This member lies along the inside of a drone's belly and takes catapult and parachute loads. Measure x from the nose tip and z from the chord plane. The belly's outside is at z −162 at x 1,700 and −190 at x 2,400, with a 1.5 mm skin. Frames at x 1,750 and 2,320 have 22 mm wide slots, open downward; the first slot's roof is at z −137.

A launch lug hangs below on two M8 screws, put in from above at x 2,206 and 2,250. Each has a 14 mm shear bush standing 7 mm into your part, with an 18 mm collar under it, 6 mm high, that ends 5.9 mm above the belly's outside. The lug pulls forward with 10.8 kN, 19 mm below the skin. A parachute eye, M10 with a 15 mm stud, seats at x 1,870, z −125, and pulls up with 9.5 kN. Nothing may stand higher than that. A skid takes M6 screws at x 1,775, 1,925 and 2,075. The next keel member laps on top from x 2,266 to 2,332 at z −166, with M8 screws at 2,282 and 2,306. We build 60 a year.

Every load lies in one vertical plane, so a flat bar does it: 20 mm 7075 plate, cut by water jet to the belly's curve, then drilled, reamed and tapped in a jig. A laser would leave fine cracks along the edges of this alloy, where the bending stress is highest.

The parachute sets the depth. Both frames hold the bar down, and 9.5 kN at x 1,870 bends it with 9.5 × 120 × 450 / 570 = 0.9 kN·m. I raise the top there into a pad about 45 mm deep, which also gives the eye 18 mm of thread. Stress peaks near 270 MPa, about half of yield.

At the lug the bar's top is 43 mm above the outside of the belly. The launch pull, about 43 mm off the bar's middle, gives 0.47 kN·m and some 230 MPa at the forward screw. The bushes sit in 14 mm bores 8 mm deep, so they, and not the screws, carry the shear.

The rear end steps down to about 20 mm for the lap, with tapped M8 holes.

The model, in CadQuery:

```python
"""Front keel bar, drawn flat: x runs aft from the nose tip, y up from the chord plane (the brief's z), and z across the bar."""

import math
import cadquery as cq

BODY_ROWS = [
    (0, 0, 0, 0, 0, 0),
    (100, 64, 41, 48, 41, 48),
    (400, 122, 101, 86, 101, 86),
    (950, 162, 167, 116, 150, 114),
    (1700, 228, 205, 162, 117, 110),
    (2400, 368, 192, 190, 71, 76),
    (2850, 447, 160, 182, 61, 62),
    (3100, 507, 134, 163, 57, 56),
    (3350, 620, 108, 136, 56, 55),
    (3600, 735, 80, 102, 43, 42),
    (3830, 835, 44, 56, 22, 22),
    (4020, 915, 1, 1, 1, 1),
]
SPINE_WIDTH = 260  # the raised middle fades into the wing over this half width
WALL = 1.5
BOND = 0.1
CLEAR = {2: 2.4, 3: 3.4, 4: 4.5, 5: 5.5, 6: 6.6, 8: 9, 10: 10.5}  # clearance holes by thread
BAY_FRAME_X = 1750
TUB_Z = -125
EYE_X = 1870
EYE_STUD, EYE_TAP = (10, 15), (18, 23)  # thread and its length; depth of thread and of hole in the bar
LUG_X = 2252
LUG = (120, 20, 32)
LUG_SCREW = 22
LAUNCH_PIN_AT = (-24, -19)
LUG_BUSH, LUG_COLLAR, LUG_BORE_DEPTH = (14, 7), (18, 6), 8  # spigots take the launch in shear; the collar keeps the screw's load off the skin
LUG_COLLAR_SEAT = LUG_COLLAR[1] - BOND
SKID_X = 1925
SKID_SCREW = 150
LAP = (2266, 2332)
LAP_Z = -166
LAP_SCREW_XS = (2282, 2306)
KEEL_TOP = -150
# x and z along the top ahead of the lug, and the top behind it
AHEAD = [(BAY_FRAME_X, -137), (EYE_X - 35, -137), (EYE_X - 15, TUB_Z), (EYE_X + 15, TUB_Z), (EYE_X + 35, -137)]
ASTERN = [(LAP[0], KEEL_TOP), (LAP[0], LAP_Z), (LAP[1], LAP_Z)]
LUG_SEAT_H, LUG_SEAT_R = 43, 11  # height of the keel at the lug's screws
TAP_DEPTH, DRILL_DEPTH = 16, 21  # blind M6 threads
TAP_DRILL = {2: 1.6, 3: 2.5, 4: 3.3, 5: 4.2, 6: 5, 8: 6.8, 10: 8.5}


def steps(start, end, count):
    return [start + (end - start) * k / count for k in range(count + 1)]


def faired(rows):
    """A batten through each column of the rows, as a function of the first column."""
    xs, columns = [row[0] for row in rows], []
    h = [b - a for a, b in zip(xs, xs[1:])]
    for ys in list(zip(*rows))[1:]:
        bend = [0.0] * len(xs)
        for _ in range(40):
            for i in range(1, len(h)):
                kink = (ys[i + 1] - ys[i]) / h[i] - (ys[i] - ys[i - 1]) / h[i - 1]
                bend[i] = (6 * kink - h[i - 1] * bend[i - 1] - h[i] * bend[i + 1]) / (2 * (h[i - 1] + h[i]))
        columns.append((ys, bend))

    def row_at(x):
        i = sum(start <= x for start in xs[1:-1])
        b = (x - xs[i]) / h[i]
        a = 1 - b
        return [a * ys[i] + b * ys[i + 1] + ((a ** 3 - a) * m[i] + (b ** 3 - b) * m[i + 1]) * h[i] ** 2 / 6 for ys, m in columns]

    return row_at


body_row = faired([(math.sqrt(row[0]), *row[1:]) for row in BODY_ROWS])


def belly_point(x, a):
    """A point of the body's underside, in the body's axes; a runs from -1 to 1 across it."""
    width, _, belly, _, edge = body_row(math.sqrt(x))
    y = width * math.sin(a * math.pi / 2)
    return cq.Vector(x, y, -math.cos(a * math.pi / 2) * (edge + (belly - edge) * math.exp(-(y / SPINE_WIDTH) ** 2)))


def normal(x, a):
    """Points out of the belly."""
    p = belly_point(x, a)
    return (belly_point(x, a + 1e-6) - p).cross(belly_point(x + 1e-4, a) - p).normalized()


def under(x, a, depth):
    """The point of station x that lies so deep under the surface."""
    t = x
    for _ in range(6):
        p = belly_point(t, a) - normal(t, a) * depth
        t += x - p.x
    return p


def height(x, across, depth):
    low, high = -1, 1
    for _ in range(22):
        a = (low + high) / 2
        low, high = (a, high) if under(x, a, depth).y < across else (low, a)
    return under(x, a, depth).z


def belly_place(x):
    """On the belly's middle line in the flat drawing, with x along it and z out of the body."""
    p, out = belly_point(x, 0), normal(x, 0)
    return cq.Location(cq.Plane(origin=(x, p.z, 0), xDir=(-out.z, out.x, 0), normal=(out.x, out.z, 0)))


def flat(depth):
    """The ends of a line along the lug, so deep under the belly."""
    reach = LUG_SCREW + LUG_SEAT_R
    return [
        (belly_place(LUG_X) * cq.Location((LAUNCH_PIN_AT[0] + x, 0, -depth))).toTuple()[0][:2]
        for x in (-reach, reach)
    ]


def cutter(wide, wide_depth, narrow, depth, cone=0):
    """A stepped drill that points along -z, with its shank standing clear of the bar."""
    return (
        cq.Workplane("XZ")
        .polyline([
            (0, 20),
            (wide / 2, 20),
            (wide / 2, -wide_depth),
            (narrow / 2, -wide_depth - cone),
            (narrow / 2, -depth),
            (0, -depth),
        ])
        .close()
        .revolve(360, (0, 0), (0, 1))
        .val()
    )


# Carries the lug's load to the frames before and behind it
belly = [(x, height(x, LUG[1] / 2, WALL + BOND)) for x in steps(BAY_FRAME_X, LAP[1], 16)]
top = [*AHEAD, *flat(LUG_SEAT_H), *ASTERN]
bar = (
    cq.Workplane("XY")
    .spline(belly)
    .polyline(top[::-1], includeCurrent=True)
    .close()
    .extrude(LUG[1] / 2, both=True)
)

# seat of the collars
bar = bar.cut(
    cq.Workplane("XY")
    .polyline([*flat(0), *flat(LUG_COLLAR_SEAT)[::-1]])
    .close()
    .extrude(LUG[1] / 2 + 1, both=True)
)

# bores for the lug's bushes, with the drill's 118 degree point
point = (LUG_BUSH[0] - CLEAR[8]) / 2 / math.tan(math.radians(118 / 2))
lug_bore = cutter(LUG_BUSH[0], LUG_BORE_DEPTH, CLEAR[8], LUG_BORE_DEPTH + LUG_SEAT_H, point)
for x in (-LUG_SCREW, LUG_SCREW):
    bar = bar.cut(lug_bore.moved(belly_place(LUG_X) * cq.Location((LAUNCH_PIN_AT[0] + x, 0, -LUG_COLLAR_SEAT))))

# lap screws
bar = bar.cut(
    cq.Workplane("ZX", origin=(0, LAP_Z, 0))
    .pushPoints([(0, x) for x in LAP_SCREW_XS])
    .circle(4)
    .extrude(50, both=True)
)

# lifting eye
eye_place = cq.Location(cq.Plane(origin=(EYE_X, TUB_Z, 0), xDir=(1, 0, 0), normal=(0, 1, 0)))
bar = bar.cut(cutter(EYE_STUD[0], EYE_TAP[0], TAP_DRILL[EYE_STUD[0]], EYE_TAP[1]).moved(eye_place))

# skid screws
skid_tap = cutter(6, TAP_DEPTH, TAP_DRILL[6], DRILL_DEPTH)
for k in (-1, 0, 1):
    bar = bar.cut(skid_tap.moved(belly_place(SKID_X + k * SKID_SCREW) * cq.Location((0, 0, -WALL))))

result = bar
```
